Inside a hot melt pump this part slides 30 mm up and down in a 22 mm steel bore, in glue of about 5 Pa·s at 200 °C and up to 5.9 MPa. Going up it must lift the glue above it; going down it must let glue through from below, by a 6 mm steel check ball inside it. It hangs on a 16 mm rod with an M10 stud 14 long, which pulls and pushes with up to 1,180 N at up to 30 mm/s. With the plunger at its lowest, a rod guide with a 16.1 mm bore begins 50 mm above its underside, and the rod's shoulder lies 38 above it. One a machine, 400 a year.

Bronze runs well on steel, so the plunger needs no rings. It does grow more: 22 x 6e-6 x 180 = 0.024 mm. I turn it to 21.94, which leaves 0.06 cold and about 0.036 hot. With a land 12 mm long, even the cold gap leaks only some 10 mm³/s at 3.9 MPa, against 5,400 delivered.

Above the land the body narrows to 15.8, because at the top of the stroke it enters the rod guide.

The ball sits on the edge of a 4 mm port, 14 above the underside, in an 8.5 mm bore. The rod's stud ends 24 up and limits the ball's lift to 4.8. One 4.2 mm cross hole gives two outlets beside the ball, too small for it to escape.

The weakest section is at that hole: 1,180 N on 109 mm², or 11 MPa. Everything but the cross hole is turned from one bar.

The part in build123d (millimetres):

```python
"""Plunger. Its own ball opens on the down stroke, when the rod displaces half the swept glue."""

import math
from functools import cache
from build123d import *

UP = (0, 0, 1)
BACK = (0, 1, 0)
CUT = Mode.SUBTRACT
TAP_DRILL = {3: 2.5, 4: 3.3, 5: 4.2, 6: 5, 8: 6.8, 10: 8.5, 12: 10.2}
PUMP_BORE = 22
PUMP_ROD_D = 16
PLUNGER_H = 38
PLUNGER_LAND = 12
PLUNGER_SEAT = 14
PLUNGER_PORT = 4
PLUNGER_D = PUMP_BORE - 0.06
PLUNGER_NECK = PUMP_ROD_D - 0.2
PLUNGER_OUTLET, PLUNGER_OUTLET_Z = 4.2, 17.5
PLUNGER_TAPPED = 16.5


def facing(points, out, frame=Location()):
    """A place at each point, with its z axis along out."""
    return [frame * Plane(p, z_dir=out).location for p in points]


def outline(corners, plane=Plane.XY, radius=0):
    """A sketch through corners (a, b) or (a, b, radius)."""
    with BuildSketch(plane) as sketch:
        Polygon(*[c[:2] for c in corners], align=None)
        radii = [c[2] if len(c) > 2 else radius for c in corners]
        for r in sorted(set(radii) - {0}):
            fillet([v for v in sketch.vertices() if any(own == r and math.dist(c[:2], (v.X, v.Y)) < 1e-4 for c, own in zip(corners, radii))], r)
    return sketch.sketch


def turned(profile, mode=Mode.ADD):
    """A profile of (radius, z) revolved about Z."""
    revolve(outline(profile, Plane.XZ), Axis.Z, mode=mode)


@cache
def hole_shape(profile):
    with BuildPart() as shape:
        turned(profile)
    return shape.part


def holes(points, out, *steps, point=False, countersink=0):
    """Holes in a face that looks along out, by steps of (diameter, depth); point: they end in the drill's cone."""
    profile, z = [(0, 0)], 0
    if countersink:
        profile.append((countersink / 2, 0))
        z = (steps[0][0] - countersink) / 2
    for d, depth in steps:
        profile += [(d / 2, z), (d / 2, -depth)]
        z = -depth
    profile.append((0, z - point * d / 2 / math.tan(math.radians(59))))
    with Locations(*facing(points, out)):
        add(hole_shape(tuple(profile)), mode=CUT)


PLUNGER_PROFILE = [(PLUNGER_D / 2 - 0.5, 0), (PLUNGER_D / 2, 0.5), (PLUNGER_D / 2, PLUNGER_LAND), (PLUNGER_NECK / 2, PLUNGER_LAND), (PLUNGER_NECK / 2, PLUNGER_H)]

with BuildPart() as plunger:
    turned([(0, 0), *PLUNGER_PROFILE, (0, PLUNGER_H)])
    holes([(0, 0, PLUNGER_H)], UP, (10, PLUNGER_TAPPED), (TAP_DRILL[10], PLUNGER_H - PLUNGER_SEAT), (PLUNGER_PORT, PLUNGER_H))
    holes([(0, PUMP_ROD_D / 2, PLUNGER_OUTLET_Z)], BACK, (PLUNGER_OUTLET, PUMP_ROD_D))

result = plunger.part
```
